The top of the left fender looks bare. Styling asks for a small raised accent on it that lies along the direction of travel and can be read from above. It has no other job and carries nothing.

Take x as outward from the robot's centreline, y as rearward from the axle and z as up from the floor. The fender's top is part of a drum round y −4, z 162. Its radius is 158 at x 252 and 155 at x 284, so it also falls 7° outward. Stay between x 230 and 295, clear of the fender's root and rounded lip, and between y −70 and 30.

It gets rain, sun and the odd hand or bag. The fender is painted plastic 3 mm thick and is not to be drilled. Make 100 a year.

A rounded oblong, 58 mm along the travel and 32 across, reads as a pad from above and has no corner to catch a bag. It stands 4 mm off the fender.

A groove 42 × 8 mm and 2 mm deep runs down its middle and draws a shadow line. Under the groove 1.85 mm of material is left, enough for a piece that is backed by the fender all over.

The underside has to match a drum that also tapers, and that rules out cutting it from flat sheet. I sinter it in PA12 with its back offset 0.15 mm from the fender for tape, so no hole is needed. Smoothing and paint finish it like the body.

CAD program (CadQuery, mm):

```python
"""Fender fitting left."""

import cadquery as cq

TAPE = 0.15
FENDER_Y = -4
FENDER_Z = 162
FENDER = [(150, 174), (190, 174), (214, 163), (345, 147)]  # (x, radius)
FITTING = (268, -24)


def fender_skin(inner, outer):
    """The conical rear of the left fender as a full ring, from inner to outer above its surface."""
    (x0, r0), (x1, r1) = FENDER[2:]
    return (
        cq.Workplane("XY", origin=(0, FENDER_Y, FENDER_Z))
        .polyline([(x0, r0 + inner), (x1, r1 + inner), (x1, r1 + outer), (x0, r0 + outer)])
        .close()
        .revolve(360, (0, 0, 0), (1, 0, 0))
    )


def slot(length, width):
    """An upright slot-shaped column through the top of the fender."""
    return (
        cq.Workplane("XY", origin=(*FITTING, 290))
        .slot2D(length, width, 90)
        .extrude(50)
    )


body = slot(58, 32).intersect(fender_skin(TAPE, 4))
pocket = slot(42, 8).intersect(fender_skin(2, 10))

result = body.cut(pocket)
```
